Air hoses for added tools on the moving head of a coil winder need something to be tied to, above and behind the head's beam on its left side.

The beam is a casting 130 mm high with a flat rear face. The post belongs on that face, centred 253 mm left of the beam's middle. There the casting is thin, 8 mm under a screw head, between 20 and 107 mm above its lower edge, and screws can be put in from the front. The hoses should be held up to 50 mm above the beam's top.

A sheet hood on the next slide ends 207 mm left of the middle, and 56 mm behind the beam stay free at the rearmost position.

Four 4 mm hoses weigh less than 1 N a metre, and the head moves at only 200 mm/s, so there is hardly any load. One post a machine makes 150 a year.

With so little load, the fixing decides the size. The post is a length of 6061 flat bar, 18 x 10 x 122 mm, sawn, tapped and anodised; nothing on it needs a milled shape.

Two M5 screws come through the beam from the front. The 10 mm thickness gives them 8 mm of thread, and the holes are drilled right through. They sit 22 mm apart, one above the other, since a single screw would let a tugged hose turn the post. Both lie in the thin part of the casting, 72 and 94 mm above its lower edge. The 18 mm width leaves 6.5 mm beside each thread.

The post starts 10 mm below the lower screw and ends 54 mm above the beam, enough to tie hoses at the height asked. Its inner edge stays 37 mm away from the hood.

The part in CadQuery (millimetres):

```python
"""Hose post.

The solid's origin is the middle of the post's underside; the beam lies against its -y face, and z points up.
The spans are places in the machine: x from the beam's middle, negative to the left, y toward the rear with the beam's rear face at 340,
and z from the floor with the beam's lower edge at 1083.
"""

import cadquery as cq


def size(span):
    return span[1] - span[0]


PITCH = {3: 0.5, 4: 0.7, 5: 0.8, 6: 1, 8: 1.25, 10: 1.5, 16: 2}
BEAM_WEB = 8
HOSE_POST_X, HOSE_POST_Y, HOSE_POST_Z = (-262, -244), (340, 350), (1145, 1267)
SCREW_D, SCREW_LENGTH = 5, 16
SCREW_Z = (1155, 1177)

# thread two pitches past the tip, and the tap drill on through the back
thread_depth = SCREW_LENGTH - BEAM_WEB + 2 * PITCH[SCREW_D]
tap_drill = round(SCREW_D - PITCH[SCREW_D], 1)

result = (
    cq.Workplane("XY")
    .box(size(HOSE_POST_X), size(HOSE_POST_Y), size(HOSE_POST_Z), centered=(True, True, False))
    .copyWorkplane(cq.Workplane("XZ", origin=(0, -size(HOSE_POST_Y) / 2, 0)))
    .pushPoints([(0, z - HOSE_POST_Z[0]) for z in SCREW_Z])
    .cboreHole(tap_drill, SCREW_D, thread_depth)
)
```
